On the carrying handle of an outdoor instrument stands a 40 mm stub antenna, and it needs a socket to screw into. People catch the antenna on branches and car doors: reckon with 20 N sideways at its tip.

The handle offers a flat seat, milled to a 20 mm circle, with an M6 x 0.75 hole in the circle's middle, 8 mm deep and open below. The circle is not full: toward the handle's outer end the top falls away, and the flat stops 2.1 mm from the hole's axis. The plastic end cap beyond lies at least 0.5 mm lower, so your part may overhang it. A coaxial lead of 1.2 mm comes up through this hole. It ends in a contact insert 5.6 mm in diameter and 4 mm long, which will be bonded into your part.

The antenna has a 1/4-36 thread 5 mm long, whose end must meet the top of the contact. Its collar is about 10 mm across. The part is in full view and in the rain. 1,000 are needed yearly.

Lead, contact and antenna share one axis, so this is a turned part: 6061 aluminium, painted like the handle.

From below it has an M6 x 0.75 stud 8 mm long with a 2.8 mm bore for the lead. The bore widens to 5.65 mm at 6 mm above the seat, where the contact lands. From there the contact's 4 mm and the antenna thread's 5 mm make up the height of 15 mm. The upper 6 mm are tapped 1/4-36.

A knock at the tip acts 55 mm above the seat. The body is 19 mm wide. In a knock toward the grip or across the handle it bears on the seat at 8.7 mm radius, inside its chamfer, so the stud is pulled with 20 × 55/8.7 = 126 N. Over the 13.5 mm² of its relief that is 9 MPa. In a knock outward the wide foot hardly helps, for the flat ends 2.1 mm from the axis, inside the stud's own radius. The stud then bends practically alone: 1,100 N mm over its section modulus of 11.1 mm³ is about 100 MPa. 6061-T6 yields at about 275 MPa, so it holds. The top steps in to 14 mm, and the outer edges are chamfered.

The part in CadQuery (millimetres):

```python
"""Antenna base."""

import cadquery as cq

ANTENNA_BASE_D = 19
ANTENNA_BASE_H = 15
SMA_D = 6.35
SMA_CORE_D = 5.65
EDGE = 0.8

base_r = ANTENNA_BASE_D / 2
top_r = (ANTENNA_BASE_D - 5) / 2
sma_r = SMA_D / 2
core_r = SMA_CORE_D / 2

# A turned body about Z. Every outer corner is chamfered, less where the step is narrow.
profile = [
    # outside, going up
    (3 - 0.72, -8),
    (3, -8 + 0.72),
    (3, -1.5 - 0.225),
    (3 - 0.225, -1.5),
    (2.5, -1.5),
    (2.5, 0),
    (base_r - EDGE, 0),
    (base_r, EDGE),
    (base_r, ANTENNA_BASE_H - 2 - EDGE),
    (base_r - EDGE, ANTENNA_BASE_H - 2),
    (top_r, ANTENNA_BASE_H - 2),
    (top_r, ANTENNA_BASE_H - EDGE),
    (top_r - EDGE, ANTENNA_BASE_H),
    # bore, going down
    (sma_r + EDGE, ANTENNA_BASE_H),
    (sma_r, ANTENNA_BASE_H - EDGE),
    (sma_r, ANTENNA_BASE_H - 7.5),
    (core_r + 0.1575, ANTENNA_BASE_H - 7.5),
    (core_r, ANTENNA_BASE_H - 7.5 - 0.1575),
    (core_r, ANTENNA_BASE_H - 9),
    (1.4 + 0.64125, ANTENNA_BASE_H - 9),
    (1.4, ANTENNA_BASE_H - 9 - 0.64125),
    (1.4, -8 + 0.72),
    (1.4 + 0.72, -8),
]

base = cq.Workplane("XZ").polyline(profile).close().revolve(360, (0, 0), (0, 1))

result = base
```
